We need the lower skin of a two-blade micro rotor, to keep the thin blades from twisting and fluttering at up to 32,000 rpm. Datum: shaft axis, blades along X.

The upper skin is 0.095 mm thick, with a 0.02 mm film under it. Its disc is 5.8 mm across. On +X its leading edge runs straight from y = 0.8 at x = 2.5 to y = 1.2 at x = 18.5, and the tip is at x = 19.5. Behind y = -0.9 the blade bends away downward. The other blade is the same, turned by 180°.

Leave free a central T (bar 4.5 mm long from y = -0.6 to 0, stem 2.4 mm wide up to y = 1.05) and its hinges on the X axis, from 1.35 to 2.25 mm each side, 0.27 mm wide. Also leave free two rod seats, 1.0 mm wide, hinged at y = ±2.1 on 0.3 mm of bare film and reaching the rim. Each blade pulls outward with 1.9 N. Quantity: 20 a year.

Torsional stiffness of a thin strip grows with the cube of its thickness, so the skin should double the blade where the blade is flat. I run it out from the disc under both leading edges and stop it at y = -0.9, where the upper skin begins to bend. That gives a strip 1.7 mm wide at the root and 2.1 mm near the tip. With film and glue lines the stack is 0.235 mm thick, about 15 times as stiff in torsion as 0.095 mm alone. The added mass lies forward, which also works against flutter.

The material is phenolic laminate, 0.095 mm like the upper skin, so that the flat stack is symmetrical. Disc and strips are one piece, so there is no joint at the blades' roots. Fillets of 0.3 mm ease the necks.

It is laser cut and stays flat. The openings for T and seats have 0.15 mm channels, one pass of the beam. The edges at the T's hinges are shallow waves.

The model, in CadQuery:

```python
"""Rotor spar face."""

import math

import cadquery as cq

FACE = 0.095
HINGE_GAP, SEAT_GAP = 0.27, 0.3
TEETH, TOOTH_DEPTH = 3, 0.06  # rounded, and two kerfs from one to the next, so that the laser can follow them
CHANNEL = 0.15  # one pass of the laser
PLATE_D = 5.8
BAR_LENGTH, BAR_WIDTH = 4.5, 0.6
STEM_WIDTH, STEM_LENGTH = 2.4, 1.05
HINGE_FROM, HINGE_TO = STEM_WIDTH / 2 + CHANNEL, BAR_LENGTH / 2
ROTOR_LEVER = 2.1
SEAT_WIDTH = 1.0
ROTOR_D = 39.0
ROOT_X, ROOT_LEAD, ROOT_TRAIL = 2.8, 0.8, -0.5
TIP_R, TIP_Y, TIP_ANGLE = 1.0, 0.2, -50
BELLY_X, BELLY_Y = 11.2, -4.4
NECK_R = 0.3  # a sharp neck would overstress phenolic under the blade's pull
SPAR_Y = -0.9  # its rear edge


def hub_gaps():
    """The bare film of a hub's two flexures, between toothed edges."""
    step = (HINGE_TO - HINGE_FROM) / (2 * TEETH)
    gap = cq.Workplane("XY").moveTo(HINGE_FROM, -HINGE_GAP / 2)
    for k in range(2 * TEETH):
        gap = gap.sagittaArc((HINGE_FROM + (k + 1) * step, -HINGE_GAP / 2), (-1) ** (k + 1) * TOOTH_DEPTH / 2)
    gap = gap.sagittaArc((HINGE_TO, HINGE_GAP / 2), -CHANNEL / 2)
    for k in reversed(range(2 * TEETH)):
        gap = gap.sagittaArc((HINGE_FROM + k * step, HINGE_GAP / 2), (-1) ** k * TOOTH_DEPTH / 2)
    gap = gap.sagittaArc((HINGE_FROM, -HINGE_GAP / 2), -CHANNEL / 2).close().extrude(FACE)
    return gap.union(gap.mirror("YZ"))


def channel(width, reach):
    """A slit from one flexure to the other, round a limb of the T."""
    return (
        cq.Workplane("XY")
        .moveTo(-width / 2 - CHANNEL, -HINGE_GAP / 2)
        .lineTo(-width / 2 - CHANNEL, reach)
        .tangentArcPoint((CHANNEL, CHANNEL))
        .lineTo(width / 2, reach + CHANNEL)
        .tangentArcPoint((CHANNEL, -CHANNEL))
        .lineTo(width / 2 + CHANNEL, -HINGE_GAP / 2)
        .tangentArcPoint((-CHANNEL, 0))
        .lineTo(width / 2, reach)
        .lineTo(-width / 2, reach)
        .lineTo(-width / 2, -HINGE_GAP / 2)
        .tangentArcPoint((-CHANNEL, 0))
        .close()
        .extrude(FACE)
    )


def tee():
    return (
        cq.Workplane("XY")
        .moveTo(-BAR_LENGTH / 2, -BAR_WIDTH)
        .lineTo(BAR_LENGTH / 2, -BAR_WIDTH)
        .lineTo(BAR_LENGTH / 2, 0)
        .lineTo(STEM_WIDTH / 2, 0)
        .lineTo(STEM_WIDTH / 2, STEM_LENGTH)
        .lineTo(-STEM_WIDTH / 2, STEM_LENGTH)
        .lineTo(-STEM_WIDTH / 2, 0)
        .lineTo(-BAR_LENGTH / 2, 0)
        .close()
        .extrude(FACE)
    )


def seat_openings(lever):
    """The two seats with their flexures, out through the rim."""
    root, end = lever - SEAT_GAP / 2, PLATE_D / 2 + CHANNEL
    return cq.Workplane("XY").rarray(1, root + end, 1, 2).rect(SEAT_WIDTH, end - root).extrude(FACE)


def seat_slits(lever):
    """The slits on both sides of each seat, from its flexure out through the rim."""
    root = lever - SEAT_GAP / 2
    return (
        cq.Workplane("XY")
        .rarray(SEAT_WIDTH + CHANNEL, root + PLATE_D / 2, 2, 2)
        .slot2D(PLATE_D / 2 - root + CHANNEL, CHANNEL, 90)
        .extrude(FACE)
    )


def blade():
    """The blade on +X, from inside the plate's rim."""
    tip_x = ROTOR_D / 2 - TIP_R
    angle = math.radians(TIP_ANGLE)
    shoulder = (tip_x + TIP_R * math.cos(angle), TIP_Y + TIP_R * math.sin(angle))
    return (
        cq.Workplane("XY")
        .moveTo(tip_x, TIP_Y + TIP_R)
        .lineTo(ROOT_X - NECK_R, ROOT_LEAD)
        .lineTo(ROOT_X, ROOT_TRAIL)
        .threePointArc((BELLY_X, BELLY_Y), shoulder)
        .threePointArc((tip_x + TIP_R, TIP_Y), (tip_x, TIP_Y + TIP_R))
        .close()
        .extrude(FACE)
    )


def rotor():
    wing = blade()
    return (
        cq.Workplane("XY")
        .circle(PLATE_D / 2)
        .extrude(FACE)
        .union(wing)
        .union(wing.rotate((0, 0, 0), (0, 0, 1), 180))
        .edges("|Z")
        .filter(lambda e: ROOT_X - NECK_R < abs(e.Center().x) < ROOT_X + NECK_R and abs(e.Center().y) > NECK_R)
        .fillet(NECK_R)
    )


def cambered_area():
    """What lies behind the spar of the blade on +X."""
    return (
        cq.Workplane("XY")
        .moveTo(PLATE_D / 2 + ROTOR_D / 4, SPAR_Y + BELLY_Y / 2)
        .rect(ROTOR_D / 2, -BELLY_Y)
        .extrude(FACE)
    )


behind = cambered_area()
spar = rotor().cut(behind).cut(behind.rotate((0, 0, 0), (0, 0, 1), 180))

result = (
    spar.cut(tee())
    .cut(channel(STEM_WIDTH, STEM_LENGTH))
    .cut(channel(BAR_LENGTH, BAR_WIDTH).rotate((0, 0, 0), (0, 0, 1), 180))
    .cut(hub_gaps())
    .cut(seat_openings(ROTOR_LEVER))
    .cut(seat_slits(ROTOR_LEVER))
)
```
